- Closes the right end of a sampler's hollow beam and stops the carriage that runs inside it.
- The beam's end is 90 x 90, with 2 mm corners. Positions are (from front face, from underside).
- Four M4 threads in the beam's end, 14 deep: (8, 7), (8, 84), (84, 42), (84, 84). The one at (8, 84) is in the beam's front cover, a separate part that the end caps hold on.
- A rubber buffer, 8 across, is glued on at (56, 83). It stops 5 kg at 250 mm/s: about 300 N for an instant.
- A magnet of 6 x 3 at (13, 59), level with the inner face, tells the carriage where it is.
- Two 6 mm guide rods end flush with the beam at (10, 74) and (83, 74), and should be covered.
- It may stand out 20 mm. Screw heads must not, as sleeves and hands pass here.
- Indoors, in a laboratory. The machine is lifted by hand, so grams count.
- 500 a year.

The cap has to be flat where buffer, magnet and rods meet it, and may be hollow elsewhere. I mill it from 6061 plate, 15 thick, to the beam's own outline.

A pocket of 54 x 54, 10 deep, takes nearly 80 g out of the middle and leaves a floor of 5. The rim round it is 18 wide. The buffer's edge is then 7 mm from the pocket and the magnet's seat 2 mm, so both have solid metal round them, and the rods' ends are covered.

The screw heads are sunk 6 mm in bores of 7.6, so nothing stands out. That leaves 9 mm under each head. An M4 x 20 screw then has 11 mm of thread in the beam, short of the 14 that are tapped. The buffer sits between the two upper screws, so the nearer one takes about 190 of its 300 N, a light load for M4.

The magnet's seat is 6.1 across and 3 deep, for glue.

The part in FreeCAD (millimetres):

```python
"""Right end cap."""

import FreeCAD as App
import Part
from FreeCAD import Vector

BEAM_S = 90
EDGE_R = 2
CAP_T, CAP_POCKET, CAP_POCKET_DEPTH, CAP_SINK = 15, 54, 10, 6
COVER_PORT = (8, 84)
BEAM_PORTS = {(8, 7): 45, (84, 42): 135, (84, 84): 180}  # (y, z): the way that the port opens
MAGNET_T = 3
HOME_MAGNET_D = 6
X_MAGNET = (13, 59)
LEFT = Vector(-1, 0, 0)
RIGHT = Vector(1, 0, 0)
CLEARANCE = {2: 2.4, 3: 3.4, 4: 4.5, 5: 5.5}
COUNTERBORE = {2: 4.3, 3: 6.2, 4: 7.6, 5: 9.5}


def patch(size, radius, depth):
    """Square block in the middle of the beam, from x = 0, with its edges along x rounded."""
    low = (BEAM_S - size) / 2
    block = Part.makeBox(depth, size, size, Vector(0, low, low))
    edges = [e for e in block.Edges if e.BoundBox.XLength > depth / 2]
    return block.makeFillet(radius, edges)


def counterbore(place, d, through, depth):
    return [
        Part.makeCylinder(CLEARANCE[d] / 2, through, place, LEFT),
        Part.makeCylinder(COUNTERBORE[d] / 2, depth, place, LEFT),
    ]


cap = patch(BEAM_S, EDGE_R, CAP_T)
cap = cap.cut(patch(CAP_POCKET, 7, CAP_POCKET_DEPTH))

for y, z in [COVER_PORT, *BEAM_PORTS]:
    for tool in counterbore(Vector(CAP_T, y, z), 4, CAP_T, CAP_SINK):
        cap = cap.cut(tool)

cap = cap.cut(Part.makeCylinder((HOME_MAGNET_D + 0.1) / 2, MAGNET_T, Vector(0, *X_MAGNET), RIGHT))

result = cap.removeSplitter()
Part.show(result)
```
